- We need 50,000 a year of the coil carrier for a small flyback transformer. It feeds a motor drive's electronics from a DC link of up to 747 V.
- Datum: the middle of the coil, its axis along x. The circuit board lies 8.4 mm below.
- Core: two ferrite E halves enter from both ends. The middle leg is 5.6 mm square with 0.3 mm bevels. The window is 14.4 mm long and 14.4 mm wide between the outer legs. The core's underside is 5.6 mm above the board.
- Coil: 12 mm long, 3 mm thick all round. The safe 24 V winding starts 0.6 mm from its inside. That winding's two leads leave at the -x end, on the side away from the board.
- Eight posts, 0.64 mm square, go into the board at x = ±8 and y = ±2.5 and ±7.5 mm. Four live ends of 0.2 mm wire, kept apart, are wrapped on those at +8 just above the board and dip-soldered. The others only anchor.
- Cabinet air reaches 40 °C. The part must be flame-retardant.

Core and coil leave little room for plastic, so the walls are thin. Flame-retardant PBT with 30% glass keeps them stiff near the solder bath, and injection moulding sets the posts in place.

- **Tube:** a 5.8 mm square bore clears the core's leg by 0.1 mm a side. With 0.9 mm walls the tube is 7.6 mm across, so the finished coil measures 13.6 mm and clears the outer legs by 0.4 mm. Corner radii of 0.45 mm inside and 1.35 mm outside keep the wall even.
- **Flanges:** 13.8 mm square and 14 mm apart over their outer faces, which leaves 0.2 mm to the core at each end. Between them are 12.2 mm for the coil.
- **Live ends:** four 1.2 mm slots run 3 mm up from the lower edge of the +x flange, with 2.1 mm of plastic between them.
- **Safe leads:** a notch 3 mm wide in the top of the other flange reaches down to where their winding starts.
- **Rails:** each holds four posts, buried 2.2 mm and keyed by notches. Feet lift the rails 1.5 mm, which leaves room for the wraps.

The bore widens from its middle to both ends, because two slides form it and meet in the middle.

The part in build123d (millimetres):

```python
"""Transformer bobbin. Its axis is x; the board lies below it."""

import math
from build123d import *

WALL = 2
LONG_DRAFT = 0.5
PLAY = 0.2
BOBBIN_BORE, BOBBIN_WALL, BOBBIN_FLANGE, BOBBIN_LENGTH, BOBBIN_AXIS, BOBBIN_PIN = 5.8, 0.9, 13.8, 14, 8.4, 0.64
BOBBIN_ROOT = BOBBIN_WALL / 2
PIN_RAIL, PIN_DEPTH, WIRE_SLOT = (3.4, 19, 3), 2.2, (1.2, 1.2)
SLOT_SPREAD, LEAD_GATE = 2 / 3, 3  # the slots' pitch against the pins', and the notch of the flying leads
PIN_NOTCH = (0.6, 0.15)  # length and depth of the two notches that anchor a moulded-in post
BOBBIN_FOOT = BOBBIN_AXIS - BOBBIN_FLANGE / 2
COIL_SIZES = (7.6, 8.6, 8.8, 11.6, 12.1, 12.4, 13.4, 13.6)  # over the tube, half the primary, tape, secondary, auxiliary, tape, the other half and the wrap
COIL_CORNER = BOBBIN_ROOT + BOBBIN_WALL
TAIL = 3
TRANSFORMER_LEADS = [(u, v) for u in (-8, 8) for v in (-7.5, -2.5, 2.5, 7.5)]
CUT = Mode.SUBTRACT
SIDES = (-1, 1)


def front(y):
    """The plane at y that looks forward; its coordinates are x and z."""
    return Plane.XZ.offset(-y)


def side(x):
    """The plane at x that looks to the right; its coordinates are y and z."""
    return Plane.YZ.offset(x)


def level(z):
    """The plane at z that looks up; its coordinates are x and y."""
    return Plane.XY.offset(z)


def span(middle, size):
    return middle - size / 2, middle + size / 2


def flip(hand, pair):
    return hand * pair[0], hand * pair[1]


def patch(plane, us, vs, radius=0):
    """Sketch of a rectangle between two pairs of limits."""
    with BuildSketch(plane) as sketch:
        with Locations((sum(us) / 2, sum(vs) / 2)):
            Rectangle(abs(us[1] - us[0]), abs(vs[1] - vs[0]))
        if radius:
            fillet(sketch.vertices(), radius)
    return sketch.sketch


def squares(plane, size, places=((0, 0),)):
    """Sketch of like squares."""
    with BuildSketch(plane) as sketch:
        with Locations(*places):
            Rectangle(size, size)
    return sketch.sketch


def drafted(sketch, amount, angle, mode=Mode.ADD):
    """Extrudes a sketch with draft; at a positive angle it narrows as it goes."""
    solids = []
    for face in sketch.faces():
        way = face.normal_at() * math.copysign(1, amount)
        with BuildPart() as prism:
            extrude(face, abs(amount), dir=way)
            draft([wall for wall in prism.faces() if abs(wall.normal_at().dot(way)) < 0.5], Plane(face.center(), z_dir=way), angle)
        solids.append(prism.part)
    add(solids, mode=mode)


def creases(shape, way):
    """The edges at which two faces meet at an angle: outside (1) or inside (-1) corners."""
    met, found = {}, ShapeList()
    for face in shape.faces():
        for edge in face.edges():
            normal = face.normal_at(edge @ 0.5)
            if way * normal.cross(met.setdefault(edge, normal)).dot(edge % 0.5) > 0.5:
                found.append(edge)
    return found


def hollows(shape):
    return creases(shape, -1)


def pin(size, height, buried):
    """A square post, notched in the middle of what is buried in the plastic."""
    length, depth = PIN_NOTCH
    with BuildPart() as part:
        extrude(squares(level(-TAIL), size), TAIL + height)
        for hand in SIDES:
            extrude(patch(front(0), flip(hand, (size / 2 - depth, size)), span(height - buried / 2, length)), size, both=True, mode=CUT)
    return part.part


def make_bobbin_pin():
    return pin(BOBBIN_PIN, BOBBIN_FOOT + PIN_DEPTH, PIN_DEPTH)


end, rim = BOBBIN_LENGTH / 2, BOBBIN_FLANGE / 2
cheek, (rail_width, rail_length, rail_height) = end - BOBBIN_WALL, PIN_RAIL
with BuildPart() as bobbin:
    extrude(patch(side(0), span(0, COIL_SIZES[0]), span(0, COIL_SIZES[0]), COIL_CORNER), end - PLAY, both=True)
    for hand in SIDES:
        for way in SIDES:
            drafted(patch(level(0), flip(hand, (cheek, end)), span(0, BOBBIN_FLANGE)), way * rim, LONG_DRAFT)
    fillet(hollows(bobbin), BOBBIN_ROOT)
    for hand in SIDES:
        drafted(patch(side(0), span(0, BOBBIN_BORE), span(0, BOBBIN_BORE), BOBBIN_ROOT), hand * end, -LONG_DRAFT, mode=CUT)
        # Pin rail on two feet; the pins at -x only anchor it
        rail_xs = flip(hand, (cheek + PLAY, cheek + rail_width))
        extrude(patch(level(-rim), rail_xs, span(0, rail_length)), rail_height)
        for y in span(0, rail_length - BOBBIN_WALL):
            extrude(patch(level(-rim), rail_xs, span(y, BOBBIN_WALL)), -BOBBIN_FOOT)
    # Each live wire comes down a slot of its own and runs under the +x rail to its pin; the safe ones leave through the top of the -x flange
    for _, v in TRANSFORMER_LEADS[4:]:
        extrude(patch(level(-rim), (cheek, cheek + WIRE_SLOT[0]), span(v * SLOT_SPREAD, WIRE_SLOT[1])), rail_height, mode=CUT)
    extrude(patch(level(rim), span(-cheek, 2 * WALL), span(0, LEAD_GATE)), COIL_SIZES[2] / 2 - rim, mode=CUT)
    with Locations(*[(*at, -BOBBIN_AXIS) for at in TRANSFORMER_LEADS]):
        add(make_bobbin_pin(), mode=CUT)

result = bobbin.part
```
